The tilting arm of a glass lifting head turns on a fixed 30 mm pin between two body plates whose inner faces are 170 mm apart. This part is the arm's bearing housing. It takes a flanged bronze bush at each end, 34 mm outside and 26 mm long, with a flange of 42 × 2 mm that runs against the body plate. Two 12 mm levers are welded round it, their faces 51 and 63 mm either side of the middle, with 33 mm of radius available about the pin. If the drive stalls at the end of its travel, the pin load reaches about 45 kN. Tilt covers 136° at about 2° a second, outdoors, and 60 hubs are made a year.

Both bushes must share one line after the levers are welded on, so the housing is one tube right across. It is turned from thick-walled S355 tube, and its bore is reamed to 34 mm after welding, since the heat will pull it.

The length follows from the gap: 170 mm less two 2 mm flanges and 0.5 mm of play at each side gives 165 mm. The bushes then sit as far apart as the body allows, which holds the arm best against side loads.

The outside diameter is 50 mm. Its ends back the 42 mm flanges fully, the wall is 8 mm under the welds, and 8 mm of lever is left outside it within the 33 mm radius. At 45 kN the two bushes see 45,000 / (2 × 26 × 30) = 29 MPa. The bore is masked when the arm is painted.

The part in OpenSCAD (millimetres):

```openscad
// Tilt hub. The pin's axis is z; one end stands on z = 0, so the middle between the levers is at z = 82.5.

$fn = 96;

BODY_IN = 85;
MAIN_PIN_D = 30;
MAIN_BUSH_D = 34;
MAIN_BUSH_FLANGE = (MAIN_BUSH_D - MAIN_PIN_D) / 2;
SIDE_PLAY = 0.5;
HUB_D = 50;

TILT_HUB_L = 2 * (BODY_IN - SIDE_PLAY - MAIN_BUSH_FLANGE);
CHAMFER = 0.5;

module tube(d, bore, length, c) {
    r = d / 2;
    b = bore / 2;
    rotate_extrude()
        polygon([
            [b + c, 0], [r - c, 0], [r, c], [r, length - c],
            [r - c, length], [b + c, length], [b, length - c], [b, c]
        ]);
}

tube(d = HUB_D, bore = MAIN_BUSH_D, length = TILT_HUB_L, c = CHAMFER);
```
